- A separate source in a four-pole, 50 Hz alternator, for the voltage regulator.
- The regulator rectifies it and feeds an exciter field of 12 ohm with up to 3.1 A. The winding itself carries 2.6 A.
- Stator core: 260 mm long, 36 slots, 9.5 mm wide, with round bottoms at 131 mm radius. The 0.35 mm slot liners stand 8 mm out of each core face.
- The main winding goes in afterwards: 60 turns a phase for 220 V, three slots per pole and phase, coils over slots 1 to 7. It needs the slots inside 129 mm radius, and its end turns begin 14 mm from the core.
- Class H heat; cooled by the shaft fan.
- 400 sets of coils a year.

The field needs 3.1 × 12 = 37 V. Four coils of four turns, one to each pole and in series, give 16 turns. They span slots 1 to 7 like the main coils. Each sits in a single pair of slots and so escapes the main winding's spread factor of 0.96: 220 × 16 / 60 / 0.96 = 61 V. Rectified, that averages 55 V, which leaves the regulator a margin.

The wire is 1.0 mm enamelled copper, at 2.6 / 0.785 = 3.3 A/mm².

The coils are laid first, at the bottom of eight slots, in an aramid wrap. They take 1.5 mm of depth, and the main winding keeps the rest. Four wires fill 3.1 of the 6.9 mm² there.

Outside the core the turns run round in a band 6 mm wide, from 8 to 14 mm off each face. That is the free space between the liners' ends and the main end turns. Both windings are varnished together, which locks the thin wires in place.

The part in build123d (millimetres):

```python
"""Auxiliary winding. Feeds the regulator with 61 V: a coil of four turns to each pole, in series, laid in an aramid wrap under the coils of phase L1."""

import math
from collections import namedtuple
from build123d import *

PX = (1, 0, 0)
PY = (0, 1, 0)
UP = (0, 0, 1)
CORE_L = 260
SLOT_W = 9.5
SLOT_LINER_T = 0.35
SLOT_WEDGE_T = 2
POLES = 4
Slots = namedtuple("Slots", "count tips top bottom length cuff straight")
STATOR_SLOTS = Slots(36, 102, 102 + SLOT_WEDGE_T, 131, CORE_L, 8, 14)
COIL_SPAN = 6
AUXILIARY_DEPTH = 1.5
AUXILIARY_END = 6


def point(location, x=0, y=0, z=0):
    return (location * Pos(x, y, z)).position


def way(location, direction):
    return point(location, *direction) - point(location)


def outline(*points):
    """A closed sketch through points (u, v); a third number rounds that corner."""
    spots, runs = [Vector(p[0], p[1]) for p in points], []
    for k, (p, spot) in enumerate(zip(points, spots)):
        back, on = (spots[k - 1] - spot).normalized(), (spots[(k + 1) % len(spots)] - spot).normalized()
        r, half = p[2] if len(p) > 2 else 0, math.radians(back.get_angle(on)) / 2
        runs.append([spot + back * (r / math.tan(half)), spot + (back + on).normalized() * (r / math.sin(half) - r), spot + on * (r / math.tan(half))] if r else [spot])
    edges = [Edge.make_three_point_arc(*run) for run in runs if len(run) == 3]
    edges += [Edge.make_line(a[-1], b[0]) for a, b in zip(runs, runs[1:] + runs[:1]) if (a[-1] - b[0]).length > 1e-6]
    return Face(Wire(edges))


def disc(diameter, middle=(0, 0), bore=0):
    plane = Plane((*middle, 0))
    return Face(Wire.make_circle(diameter / 2, plane), [Wire.make_circle(bore / 2, plane)] if bore else [])


def around(sketch, count, start=0):
    return [Rot(0, 0, start + k * 360 / count) * sketch for k in range(count)]


def pad(sketch, axis, start, end, where=Location(), mode=Mode.ADD):
    """Extrudes sketches along an axis. Their u and v are y and z for X, x and z for Y, x and y for Z."""
    plane, direction = {"X": (Plane.YZ.offset(start), PX), "Y": (Plane.XZ.offset(-start), PY), "Z": (Plane.XY.offset(start), UP)}[axis]
    faces = [where * plane.location * face for face in (sketch if isinstance(sketch, list) else [sketch])]
    extrude(faces, amount=end - start, dir=way(where, direction), mode=mode)


def pocket(sketch, axis, start, end, where=Location()):
    pad(sketch, axis, start, end, where, Mode.SUBTRACT)


def slot(slots, start, inset=0):
    """From a radius to the round bottom of a slot."""
    half, bottom = SLOT_W / 2 - inset, slots.bottom - math.copysign(inset, slots.bottom - start)
    return outline((start, -half), (bottom, -half, half), (bottom, half, half), (start, half))


slots = STATOR_SLOTS
eye, straight = slots.bottom - SLOT_LINER_T - AUXILIARY_DEPTH, slots.straight
with BuildPart() as winding:
    for side in (0, COIL_SPAN):
        pad(around(slot(slots, slots.top, SLOT_LINER_T), POLES, side * 360 / slots.count), "X", -straight, CORE_L + straight)
    pocket(disc(2 * eye), "X", -straight, CORE_L + straight)
    for start in (-straight, CORE_L + straight - AUXILIARY_END):
        pad(disc(2 * slots.bottom, bore=2 * eye), "X", start, start + AUXILIARY_END)

result = winding.part
```
